- Purpose: holds one end of a toothed belt down in a grooved clamp, and keeps it centred.
- Datum: clamp's top face, centre of the belt end (mm).
- Belt: 25 wide, polyurethane with steel cords; its back stands 1.5 above the clamp.
- Clamp: M3 threads at ±12.5 along the belt and ±16 across, 8 deep.
- Bay around it: 40 along the belt, 38.4 across, inner corners of 6.5 radius, open at the top and at one end.
- A fixed cover's rib passes 10.2 above the clamp; screw heads must stay under it.
- Load: belt pull up to 545 N. The grooves' 30 degree flanks turn this into a lift of at most 315 N.
- Fitted and removed from above when the belt is changed.
- Yearly need: 600, two in each table.

A flat plate would hold the belt down but let it wander sideways. This keeper has a way 25.5 mm wide on its underside, so the belt has 0.25 mm on each side. The way is 1.4 mm deep, and the belt's back stands 1.5 mm high, so tightening the screws squeezes it by 0.1 mm before the keeper meets the clamp. Small chamfers at the mouth lead the belt in.

The outline, 39 × 38 mm with 7 mm corners, drops into the bay. Above the way 3.1 mm of metal remain. The lift of 315 N, spread over the belt's 25 mm midway between screw rows 32 mm apart, bends it with 315 / 2 × (32 / 2 − 25 / 4) = 1536 N mm, or 1.54 N m. That gives about 25 MPa, which is low for 6061-T6.

It is milled from plate. At 4.5 mm thick, an M3 head on top ends 7.5 mm above the clamp, 2.7 mm below the rib's level.

The model, in FreeCAD:

```python
"""Belt keeper. It stands on the clamp at z = 0."""

import FreeCAD as App
import Part
from FreeCAD import Vector

SIDES = (-1, 1)
CLEAR = {3: 3.4, 4: 4.5, 5: 5.5}
LEAD_IN = 0.5
BELT_W = 25
BELT_BACK = 0.9
BELT_LAND = 0.6
CLAMP_W = 38
CLAMP_SCREW_Y = 16
BELT_WAY_W = BELT_W + 0.5
KEEPER_L = 39
KEEPER_T = 4.5
KEEPER_R = 7
KEEPER_WAY_D = BELT_LAND + BELT_BACK - 0.1  # centres the belt and squeezes its back
KEEPER_HOLES = [(a * 12.5, b * CLAMP_SCREW_Y) for a in SIDES for b in SIDES]

way = BELT_WAY_W / 2
half = [(way + LEAD_IN, 0), (way, LEAD_IN), (way, KEEPER_WAY_D)]

keeper = Part.makeBox(KEEPER_L, CLAMP_W, KEEPER_T, Vector(-KEEPER_L / 2, -CLAMP_W / 2, 0))
corners = [e for e in keeper.Edges if abs(e.CenterOfMass.z - KEEPER_T / 2) < 1e-6]
keeper = keeper.makeFillet(KEEPER_R, corners)

# The belt way runs out past both ends
end = KEEPER_L / 2 + 1
outline = half + [(-y, z) for y, z in half[::-1]]
points = [Vector(-end, y, z) for y, z in outline]
profile = Part.Face(Part.makePolygon(points + points[:1]))
keeper = keeper.cut(profile.extrude(Vector(2 * end, 0, 0)))

for x, y in KEEPER_HOLES:
    keeper = keeper.cut(Part.makeCylinder(CLEAR[3] / 2, KEEPER_T, Vector(x, y, 0)))

result = keeper.removeSplitter()
Part.show(result)
```
